This moving block joins a ball nut, a guide block and the customer's load. Datum: the screw's axis and the face that takes the nut's flange, in mm.

- Nut: body 22 g6, 27 long; six M4 flange screws on a 32 circle, at 0, 45, 135, 180, 225 and 315 degrees from horizontal. The 12 mm screw runs on through.
- Guide block: 27 wide, 34.7 long plus 2 at each end for screw heads, top 12.5 below the axis, four M3 threads 15 apart along and 20 across. At rest it bears 13.7 N m of tilt. It can sit anywhere along the rail, but the carriage must find the screw's line sideways before it is tightened.
- Load: four M4 screws on a 25 square, the first pair 15 behind the flange face. It weighs 25 kg and takes 670 N of working thrust, 1340 N at a stall. Keep its face low, since the thrust tilts the guide block.
- Sensor flag, on either side: two M3 screws 30 behind the face, 4 below and 6 above the axis.

At most 70 long. Dry rooms; 1,500 a year.

Nut, guide and load all need true faces to one another, so I mill a single block of 6061-T6, 68 x 40 x 30, and black anodise it.

The load face lies 15.5 above the axis. That leaves 4.5 over the nut's bore and holds the tilt from working thrust to 670 × 0.0155 = 10.4 N m. The load's weight, centred on its screws 13 ahead of the guide block's middle, adds 25 × 9.81 × 0.013 = 3.2 N m. Together that is 13.6 N m.

A stall against the load is too much for the brief's guide block: its thrust alone tilts with 1340 × 0.0155 = 20.8 N m, 7.1 over the 13.7 that the block bears, which can dent its tracks. So I ask the stage's designer for the long size 12 block, as wide and as high but 45.4 long with holes 20 × 20. It bears 36 N m, and a stall with the load's weight comes to 20.8 + 3.2 = 24.0. With its screw heads it reaches from 15.8 to 65.2 behind the flange face, so the pocket starts at 13 and the carriage is 68 long. I also ask for base, rail and screw to be 8 longer, to keep the stage's stroke.

A 22.02 bore, 27.5 deep, pilots the nut; behind it the hole narrows to 14 for the screw. The guide block's middle is 40.5 behind the flange face, so that its four long M3 screws pass behind the nut. Their heads sink 6 deep, clear of the load.

A pocket 27.3 wide reaches 2 mm down over the guide block, with 0.15 each side to find the screw's line. It is open at the far end.

The flag's M3 holes are on both sides. Their threads are only 5.5 deep, because the guide block's screw holes lie just behind them.

The model, in CadQuery:

```python
"""Carriage. Origin on the screw's axis, in the face that takes the nut's flange."""

import math
import cadquery as cq

AXIS_Z = 45  # screw's axis above the underside of the rail's base
EDGE = 0.4  # edge break of the milled pieces
LEAD_IN = 0.5  # chamfer at the mouth of a seat
TAP_DRILL = {2.5: 2.05, 3: 2.5, 4: 3.3, 5: 4.2}
CLEARANCE = {2.5: 2.9, 3: 3.4, 4: 4.5, 5: 5.5}
DRILL_ANGLE = 118
TAP_ROOM = 1.5  # drilled hole under a blind thread
THREAD_MOUTH = 0.15  # chamfer of a tapped hole
BASE_H = 20
SEAT_DEPTH = 0.5
RAIL_Z = BASE_H - SEAT_DEPTH
BLOCK_H = 13
BLOCK_HOLES = (20, 20)
BLOCK_M = 3
FLANGE_CIRCLE, FLANGE_M, FLANGE_ANGLES = 32, 4, (0, 45, 135, 180, 225, 315)
FLANGE_HOLES = [(FLANGE_CIRCLE / 2 * math.cos(math.radians(a)), FLANGE_CIRCLE / 2 * math.sin(math.radians(a))) for a in FLANGE_ANGLES]
CARRIAGE_L, CARRIAGE_W, CARRIAGE_H, CARRIAGE_R = 68, 40, 30, 0.5
CARRIAGE_TOP = 15.5  # load face above the screw
CARRIAGE_BOTTOM = CARRIAGE_TOP - CARRIAGE_H
NUT_SEAT, NUT_SEAT_L, SCREW_WAY = 22.02, 27.5, 14  # bored H7, the pilot of the SFU1204 nut
FLANGE_THREAD = 9.2
BLOCK_X = 40.5  # the block's middle behind the flange face
BLOCK_TOP = RAIL_Z + BLOCK_H - AXIS_Z
POCKET_X, POCKET_W, POCKET_R = 13, 27.3, 3.5  # takes the long size 12 block, with room for the carriage to find the screw's line
BLOCK_CBORE, BLOCK_SINK = 6, 6
LOAD_X, LOAD_SQUARE, LOAD_M, LOAD_THREAD = 27.5, 25, 4, 8
SIDE_X, SIDE_Z, SIDE_M = 30, (-4, 6), 3
SIDE_THREAD, SIDE_ROOM = 5.5, 1


def facing(at, normal, x_dir):
    """A workplane on a face: its z points out of the metal."""
    return cq.Workplane(cq.Plane(origin=at, xDir=x_dir, normal=normal))


def point_length(d):
    return d / 2 / math.tan(math.radians(DRILL_ANGLE / 2))


def blind_hole(d, depth, drill, room, mouth):
    """What a tapped or reamed blind hole takes away, from z = 0 down: mouth chamfer, finished length, drilled rest and point."""
    return (
        cq.Workplane("XZ")
        .polyline([
            (0, 0),
            (d / 2 + mouth, 0),
            (d / 2, -mouth),
            (d / 2, -depth),
            (drill / 2, -depth),
            (drill / 2, -depth - room),
            (0, -depth - room - point_length(drill)),
        ])
        .close()
        .revolve(360, (0, 0), (0, 1))
        .val()
    )


def tapped_hole(m, depth, room=TAP_ROOM):
    return blind_hole(m, depth, TAP_DRILL[m], room, THREAD_MOUTH)


carriage = (
    cq.Workplane("XY", origin=(0, 0, CARRIAGE_BOTTOM))
    .box(CARRIAGE_L, CARRIAGE_W, CARRIAGE_H, centered=(False, True, False))
    .edges("|Z").fillet(CARRIAGE_R)
    .faces("|Z").edges().chamfer(EDGE)
)

# pocket for the guide block, open at the far end
pocket = (
    cq.Workplane("XY", origin=(POCKET_X, 0, CARRIAGE_BOTTOM))
    .box(CARRIAGE_L, POCKET_W, BLOCK_TOP - CARRIAGE_BOTTOM, centered=(False, True, False))
    .edges("|Z").fillet(POCKET_R)
)
carriage = carriage.cut(pocket)

flange_face = facing((0, 0, 0), (-1, 0, 0), (0, -1, 0))
flange_thread = tapped_hole(FLANGE_M, FLANGE_THREAD)
carriage = carriage.copyWorkplane(flange_face).cboreHole(SCREW_WAY, NUT_SEAT, NUT_SEAT_L)
carriage = carriage.copyWorkplane(flange_face).cskHole(SCREW_WAY, NUT_SEAT + 2 * LEAD_IN, 90)
carriage = (
    carriage.copyWorkplane(flange_face)
    .pushPoints(FLANGE_HOLES)
    .cutEach(lambda loc: flange_thread.moved(loc), True)
)

carriage = (
    carriage.copyWorkplane(cq.Workplane("XY", origin=(BLOCK_X, 0, CARRIAGE_TOP)))
    .rarray(*BLOCK_HOLES, 2, 2)
    .cboreHole(CLEARANCE[BLOCK_M], BLOCK_CBORE, BLOCK_SINK)
)

# the user's load
load_thread = tapped_hole(LOAD_M, LOAD_THREAD)
carriage = (
    carriage.copyWorkplane(cq.Workplane("XY", origin=(LOAD_X, 0, CARRIAGE_TOP)))
    .rarray(LOAD_SQUARE, LOAD_SQUARE, 2, 2)
    .cutEach(lambda loc: load_thread.moved(loc), True)
)

# the flag fits either side
side_thread = tapped_hole(SIDE_M, SIDE_THREAD, SIDE_ROOM)
for side in (-1, 1):
    carriage = (
        carriage.copyWorkplane(facing((SIDE_X, side * CARRIAGE_W / 2, 0), (0, side, 0), (-side, 0, 0)))
        .pushPoints([(0, z) for z in SIDE_Z])
        .cutEach(lambda loc: side_thread.moved(loc), True)
    )

result = carriage
```
